- Job: the lower jaw that clamps four quadcopter arms against the main deck above them.
- Datum: centre of the aircraft, x across, y lengthwise, z = 0 at the arms' underside.
- The arms are 6 mm thick. Their roots lie at |y| = 20.7 to 38.5 and leave the body diagonally near (±20, ±34).
- M3 screws come up from below at (±9.3, ±34) and (±18, ±25.5), with heads 1.65 mm high.
- Four more screw heads, 5.7 mm across, hang from the deck above at (±15.25, ±15.25). A hex key must reach them from below.
- The ground is at z = -7; plate and screw heads must stay above it.
- Load: each arm is lifted by 27.5 N, 114 mm to the side of the centre line and 93.5 mm before or behind the middle. The main deck is 3 mm thick.
- 3,000 a year, for dry outdoor use. Low mass matters.

Lifted arms try to fold the body upward, which puts this plate in tension. At 3 mm thick its middle lies 9 mm below the main deck's, so the pull is 27.5 x 114 / 9 = 350 N for each pair of arms. The strip beside the pocket is about 15 x 3 mm after its small hole, which gives 8 MPa. The arms also fold the body lengthwise, which pulls 2 x 27.5 x 93.5 / 9 = 570 N across the pocket. The least section there, through the 6.2 mm holes, is about 35 mm², which gives 16 MPa. Aluminium 6061-T6 has ample strength for that.

With 1.65 mm screw heads, 3 mm of plate leaves 2.4 mm above the ground.

The plate is routed to about 80 x 48 mm, just enough to cover the arm roots, and anodised. Between the front and rear roots nothing bears on it, so a cross-shaped pocket 2 mm deep takes out weight and leaves a 1 mm floor. The plate stays solid under the roots. Four 6.2 mm holes let the key through to the hanging screws. A spare set of M3 holes, 20 mm square, lies in the pocket.

The part in FreeCAD (millimetres):

```python
"""Base plate. Here z = 0 is its own underside, 3 mm below the arms' underside."""

import math

import FreeCAD as App
import Part
from FreeCAD import Vector

BASE_T = 3
M3_HOLE = 3.2
HEAD_HOLE = 6.2
INNER_POST, ARM_BOLT = (9.3, 34), (18, 25.5)  # the two root screws of an arm
STACK_PITCH, SMALL_PITCH = 30.5, 20  # standard board patterns
BASE_EDGE = [(18, 9, 30), (19.4, 17.5, 8), (24.8, 25, 4), (18.5, 37.6, 5), (7, 40.3, 5), (2.5, 36.3, 3)]
BASE_KEY_HOLE, BASE_KEY_Y = 2.5, 25.5
POCKET_FLOOR = 1
CENTRE_QUARTER = [(15, 10.5, 1.7), (10.5, 10.5, 2.5), (10.5, 19, 2)]
CENTRE_POCKET = [*[(x, -y, r) for x, y, r in reversed(CENTRE_QUARTER)], *CENTRE_QUARTER]


def four(x, y):
    return [(sx * x, sy * y) for sy in (-1, 1) for sx in (1, -1)]


def both_sides(half):
    """A whole outline from its half at +x."""
    return [*half, *[(-x, y, r) for x, y, r in reversed(half) if x]]


def outline(corners):
    """A face inside corners (x, y, radius)."""
    points = [Vector(x, y, 0) for x, y, r in corners]
    arcs = []
    for i, (x, y, radius) in enumerate(corners):
        corner = points[i]
        back = (points[i - 1] - corner).normalize()
        ahead = (points[(i + 1) % len(points)] - corner).normalize()
        half_angle = back.getAngle(ahead) / 2
        setback = radius / math.tan(half_angle)
        inward = (back + ahead).normalize()
        middle = corner + inward * (radius / math.sin(half_angle) - radius)
        arcs.append((corner + back * setback, middle, corner + ahead * setback))
    edges = []
    for i, (start, middle, end) in enumerate(arcs):
        edges.append(Part.LineSegment(arcs[i - 1][2], start).toShape())
        edges.append(Part.Arc(start, middle, end).toShape())
    return Part.Face(Part.Wire(edges))


def pocket(half, thickness):
    """The room of a pocket in the top of a plate."""
    face = outline(both_sides(half)).translated(Vector(0, 0, POCKET_FLOOR))
    return face.extrude(Vector(0, 0, thickness - POCKET_FLOOR))


def holes(diameter, places):
    """Cylinders for round holes through the plate."""
    return [Part.makeCylinder(diameter / 2, BASE_T, Vector(x, y, 0)) for x, y in places]


STACK = four(STACK_PITCH / 2, STACK_PITCH / 2)

plate = outline(both_sides([*[(x, -y, r) for x, y, r in reversed(BASE_EDGE)], *BASE_EDGE])).extrude(Vector(0, 0, BASE_T))
plate = plate.cut(holes(M3_HOLE, four(*INNER_POST) + four(*ARM_BOLT) + four(SMALL_PITCH / 2, SMALL_PITCH / 2)))
plate = plate.cut(holes(HEAD_HOLE, STACK))  # the key's way to the stack screws
plate = plate.cut(holes(BASE_KEY_HOLE, [(0, BASE_KEY_Y), (0, -BASE_KEY_Y)]))
plate = plate.cut(pocket(CENTRE_POCKET, BASE_T))

result = plate
Part.show(result)
```
